A robot's waist motor stands on a pedestal with its shaft pointing down. Its pinion has to reach a gear well beyond the shaft's end.

Measure from the motor's flange face. A 40 mm collar ends at 6 mm. The 32 mm shaft (k6) ends at 58 mm, with a key 10 mm wide that stands out 3 mm and an M10 thread in its end. An end washer, 40 mm across and 8 mm thick, and its screw hold the pinion against the collar. The mating gear has 78 teeth of module 2.5, 20°, and lies from 94 to 114 mm, with its axis 130 mm away. The pinion goes in through a 78 mm bore.

Peak torque is 73 N·m, reversing, at up to 3,400 rpm, in grease. Teeth cannot be ground here. 1,500 a year.

The shaft is too short for the gear, so the pinion is a long sleeve with its teeth at the far end. The centre distance gives 26 teeth, 70 mm over the tips, which pass the 78 mm bore.

It is 109 mm long from the collar, and its 22 mm of teeth overlap the mating gear by 1 mm on each side. The tooth force is 73 / 0.0325 = 2,250 N, about 130 MPa at the root on the shared 20 mm face: light work for case-hardened 16MnCr5.

The first 54 mm have the shaft's bore and the keyway. Beyond that the bore opens to 42 mm for the washer and screw, and lets the broach run out. The hub is 52 mm outside, below the 58.75 mm tooth root, so the hob runs out freely.

Only the shaft bore is ground after hardening. The flanks are hobbed thin, for 0.25 mm of backlash in the mesh.

CAD program (CadQuery, mm):

```python
"""J1 pinion, for the waist. z = 0 is its end on the collar, 6 mm from the motor's flange face; +z runs down toward the teeth."""

import math
import cadquery as cq


def polar(radius, angle):
    return radius * math.cos(math.radians(angle)), radius * math.sin(math.radians(angle))


key_w, key_hub = 10, 3.3
LEAD = 0.5
SPUR_BACKLASH = 0.1  # of a mesh, in modules
module, teeth, width, hub, length, keyed, recess = 2.5, 26, 22, 52, 109, 54, 42
shaft = 32


def half_tooth(module, teeth, radius, backlash):
    """Half the angle that a 20 degree involute tooth takes at this radius; half of the mesh's backlash comes off each gear."""
    pressure, pitch = math.radians(20), module * teeth / 2
    roll = math.acos(min(pitch * math.cos(pressure) / radius, 1))
    return math.degrees((math.pi * module - backlash) / (4 * pitch) + math.tan(pressure) - pressure - math.tan(roll) + roll)


def tooth_gap(start):
    """The gap between the first two teeth."""
    pitch, middle = module * teeth / 2, 180 / teeth
    root, base = pitch - 1.25 * module, pitch * math.cos(math.radians(20))
    low, high = [
        [polar(r, middle + side * (middle - half_tooth(module, teeth, r, SPUR_BACKLASH * module)))
         for r in (root, base, pitch, pitch + 1.25 * module)]
        for side in (-1, 1)
    ]
    return (
        cq.Workplane("XY", origin=(0, 0, start))
        .moveTo(*low[0])
        .lineTo(*low[1])
        .threePointArc(low[2], low[3])
        .lineTo(*high[3])
        .threePointArc(high[2], high[1])
        .lineTo(*high[0])
        .close()
        .extrude(width)
    )


tip = module * (teeth + 2) / 2
pinion_section = [
    (hub / 2 - 1, 0), (hub / 2, 1), (hub / 2, length - width), (tip, length - width), (tip, length),
    (recess / 2, length), (recess / 2, keyed),
    (shaft / 2 + LEAD, keyed), (shaft / 2, keyed - LEAD), (shaft / 2, LEAD), (shaft / 2 + LEAD, 0),
]
pinion = cq.Workplane("XZ").polyline(pinion_section).close().revolve(360, (0, 0, 0), (0, 1, 0))

gap = tooth_gap(length - width)
for k in range(teeth):
    pinion = pinion.cut(gap.rotate((0, 0, 0), (0, 0, 1), 360 * k / teeth))

keyway = cq.Workplane("XY").box(shaft / 2 + key_hub, key_w, keyed, centered=(False, True, False))
pinion = pinion.cut(keyway)

result = pinion
```
